At the output end of a servo motor, a cover must hold the shaft seal and clamp the front bearing's outer ring without slack against 196 N along the shaft. All depths run back from the front of the motor's pilot, with which the cover lies flush: it sits in a recess 93 mm across and 7.5 mm deep with three M4 threads on an 83 mm circle, and the bearing, 62 mm outside in a 61.98 mm seat, starts at 10 mm and may be touched only outside 56 mm diameter. The seal is 47 mm outside and 7 mm wide on a 30 mm shaft, a circlip 39 mm across turns just ahead of the bearing, and an O-ring of 1.5 mm cord lies round the seat's mouth in a rebate whose floor is at 8.45 mm; 10,000 covers a year, splashed with water and dust.

Clamping comes first, so the rim is 7.3 mm thick in a 7.5 mm recess. It stands 0.2 mm off the floor, and the screws load the bearing through the spigot instead of the recess. Three M4 at 1.5 N m give about 3 × 1.5 / (0.22 × 0.004) = 5.1 kN.

The spigot is 61.93 mm across and ends in a ring that starts at 56 mm, so it meets only the outer ring. The rim's flat back squeezes the O-ring to 1.15 mm.

A380 is die-cast with the screw holes and pockets in place; only the spigot, back and seal seat are turned. The screw notches are 3 mm deep for low heads, which leaves 4.3 mm of floor under the clamp. Six pockets in front and three hollows behind thin the casting.

The model, in CadQuery:

```python
"""Bearing cover."""

import math
import cadquery as cq

STOCK = 0.5  # on die-cast faces that are machined
DRAFT = 1.5
CORE_DRAFT = 3
PLAY = 0.05  # a spigot is so much under its register
CLEAR = {3: 3.4, 4: 4.5, 5: 5.5}
SIDE = 130
PILOT_H = 3
RECESS_AT = 4.5
LIP_D = 56
CAP_D, CAP_PCD, CAP_SCREWS = 92, 83, (90, 210, 330)  # bearing cover
CAP_NOTCH_W = 11.5
CAP_NOTCH_DEEP, CAP_NOTCH_R = 3, 1.5  # for low heads: the floor under them carries the clamp of the bearing
POCKETS, POCKET_R, POCKET_RIB, POCKET_DEEP, POCKET_BLEND = 6, (27.5, 35.5), 4.5, 2.5, 0.8
CAP_LEAD, CAP_HOLLOW_R, CAP_HOLLOW_DEEP = 0.3, (37.5, 43), 3.5
CAP_NIP = 0.2  # the cover stands so far off the flange, and its screws (1.5 N m) clamp the bearing's outer ring with 5 kN
SEAL_D, SEAL_W, SEAL_LIP = 47, 7, 1
FRONT_BEARING, FRONT_BEARING_AT = (30, 62, 16), 7  # 6206
FRONT_GRIP = 0.02


def lean(height, angle):
    return height * math.tan(math.radians(angle))


def turned(point, angle):
    x, y, a = point[0], point[1], math.radians(angle)
    return (x * math.cos(a) - y * math.sin(a), x * math.sin(a) + y * math.cos(a))


def circle_of(pcd, angles):
    return [turned((pcd / 2, 0), a) for a in angles]


def half_section(points):
    """A half section through corners (r, z), to be revolved about z."""
    return cq.Workplane("XZ").polyline(points).close()


def notch(point, width, z):
    """The outline of a screw's notch, open toward +x."""
    return (
        cq.Workplane("XY", origin=(0, 0, z))
        .pushPoints([(point[0] + width, point[1])])
        .slot2D(3 * width, width)
    )


def arc_pocket(radii, span, rib, corner, z):
    """The outline of a pocket between two radii and two ribs that stand span degrees apart, the first along +x."""
    face = cq.Sketch().circle(radii[1]).circle(radii[0], mode="s")
    for angle, side in ((0, -1), (span, 1)):
        face = (
            face.push([turned((0, side * (SIDE - rib) / 2), angle)])
            .rect(2 * SIDE, SIDE, angle=angle, mode="s")
            .reset()
        )
    face = face.vertices().fillet(corner).reset()
    return cq.Workplane("XY", origin=(0, 0, z)).placeSketch(face)


def cast_pocket(sketch, deep, draft=CORE_DRAFT, radius=0.8):
    """What a die's core leaves: drafted walls and a rounded floor. It goes toward +z, or toward -z if deep is negative."""
    pocket = sketch.extrude(deep, taper=draft)
    return pocket.faces(">Z" if deep > 0 else "<Z").edges().fillet(radius)


FRONT_SEAT_R = (FRONT_BEARING[1] - FRONT_GRIP) / 2
CAP_T, CAP_SPIGOT_END = PILOT_H + RECESS_AT - CAP_NIP, PILOT_H + FRONT_BEARING_AT


def bearing_cover_casting():
    """Origin: the middle of its front face. Parted at its back."""
    back, spigot = CAP_T + STOCK, FRONT_BEARING[1] / 2
    casting = half_section([
        (SEAL_D / 2 - 0.3, 0), (CAP_D / 2 - lean(back, DRAFT), 0), (CAP_D / 2, back), (spigot + STOCK, back),
        (spigot + 0.3, CAP_SPIGOT_END + STOCK), (SEAL_D / 2 - 0.3, CAP_SPIGOT_END + STOCK),
        (SEAL_D / 2 - 0.8, SEAL_LIP + STOCK), (SEAL_D / 2 - 1.2, SEAL_LIP + STOCK), (SEAL_D / 2 - 1.1, SEAL_LIP - 0.2),
    ]).revolve(360, (0, 0), (0, 1))
    casting = casting.faces("<Z").edges(cq.selectors.RadiusNthSelector(-1)).fillet(0.4)

    pocket = cast_pocket(arc_pocket(POCKET_R, 360 / POCKETS, POCKET_RIB, 2.2, 0), POCKET_DEEP, draft=20, radius=1)
    screw_notch = cast_pocket(notch((CAP_PCD / 2, 0), CAP_NOTCH_W, 0), CAP_NOTCH_DEEP, radius=CAP_NOTCH_R)
    hollow = cast_pocket(arc_pocket(CAP_HOLLOW_R, 360 / len(CAP_SCREWS), CAP_NOTCH_W + 6, 2, back), -CAP_HOLLOW_DEEP - STOCK, draft=6)

    for i in range(POCKETS):
        casting = casting.cut(pocket.rotate((0, 0, 0), (0, 0, 1), CAP_SCREWS[0] + i * 360 / POCKETS))
    # the mouths of the pockets, without the two circles about the axis
    casting = casting.faces("<Z").edges().filter(lambda e: e.Center().Length > 1).fillet(POCKET_BLEND)

    for angle in CAP_SCREWS:
        casting = casting.cut(screw_notch.rotate((0, 0, 0), (0, 0, 1), angle))
        casting = casting.cut(hollow.rotate((0, 0, 0), (0, 0, 1), angle))
    for x, y in circle_of(CAP_PCD, CAP_SCREWS):
        hole = cq.Solid.makeCone(CLEAR[4] / 2 + 0.2, CLEAR[4] / 2, back - CAP_NOTCH_DEEP, cq.Vector(x, y, CAP_NOTCH_DEEP))
        casting = casting.cut(cq.Workplane(obj=hole))
    return casting


CAP_SPIGOT_R = FRONT_SEAT_R - PLAY / 2
CAP_OUTSIDE = [(CAP_SPIGOT_R - CAP_LEAD, CAP_SPIGOT_END), (CAP_SPIGOT_R, CAP_SPIGOT_END - CAP_LEAD), (CAP_SPIGOT_R, CAP_T), (CAP_D / 2 + 1, CAP_T)]
CAP_INSIDE = [(LIP_D / 2, CAP_SPIGOT_END), (LIP_D / 2 - 0.8, CAP_SPIGOT_END - 0.8), (SEAL_D / 2 + 0.3, CAP_SPIGOT_END - 0.8),
              (SEAL_D / 2, SEAL_LIP + SEAL_W - 0.1), (SEAL_D / 2, SEAL_LIP), (SEAL_D / 2 - 2, SEAL_LIP)]

machined = half_section(
    [*CAP_INSIDE[::-1], *CAP_OUTSIDE, (CAP_D / 2 + 1, CAP_T + 5), (SEAL_D / 2 - 2, CAP_T + 5)]
).revolve(360, (0, 0), (0, 1))

result = bearing_cover_casting().cut(machined)
```
